The receiver of a toy quadcopter needs an aerial for 2.4 GHz with a range of 30 m. It connects to the circuit board at a single plated hole, 0.6 mm across, in a board 0.8 mm thick. Take the top of the board at that hole as zero.

Above it is the inside of a plastic dome: nearly 25 mm high over the hole and 27 mm over the board's middle, which lies 19 mm away. Toward the other side the dome falls away. A lithium cell in metal foil lies 4 mm below the board's top and begins 7 mm from the hole toward the middle, so the active length should get away from it. Under the board keep within 1.2 mm.

It shakes with the motors and sees hard landings, with nothing else to support it. 60,000 a year.

A quarter wave at 2.4 GHz is about 31 mm, and the dome leaves nearly 25 mm over the hole, so a straight wire doesn't fit. I let it stand up for 18 mm, turn it through a right angle at 3 mm radius, and run it 8.3 mm toward the board's middle, where the dome is higher. Along the wire that makes 18 + 4.7 + 8.3 = 31 mm.

The top is 21.3 mm above the board, more than 3 mm clear of the dome. Most of the length stands upright, away from the cell's foil.

Copper wire of 0.5 mm, tinned, solders well and enters the 0.6 mm hole freely. It carries its own few hundredths of a gram without a holder. A 1.5 mm tail passes through the board and stands out 0.7 mm for the solder. One bend in one plane is all the forming it needs.

The model, in FreeCAD:

```python
"""Aerial. A wire that stands in the board and bends over under the dome."""

import FreeCAD as App
import Part
from FreeCAD import Vector

AERIAL_D, AERIAL_TAIL, AERIAL_RISE, AERIAL_R, AERIAL_TOP = 0.5, 1.5, 18, 3, 8.3  # 31 over the board: a quarter wave at 2.4 GHz

mast = Part.makeCylinder(AERIAL_D / 2, AERIAL_TAIL + AERIAL_RISE, Vector(0, 0, -AERIAL_TAIL))

section = Part.Face(Part.Wire(Part.makeCircle(AERIAL_D / 2, Vector(0, 0, AERIAL_RISE))))
bend = section.revolve(Vector(AERIAL_R, 0, AERIAL_RISE), Vector(0, 1, 0), 90)

top = Part.makeCylinder(AERIAL_D / 2, AERIAL_TOP, Vector(AERIAL_R, 0, AERIAL_RISE + AERIAL_R), Vector(1, 0, 0))

aerial = mast.multiFuse([bend, top]).removeSplitter()

result = aerial
Part.show(result)
```
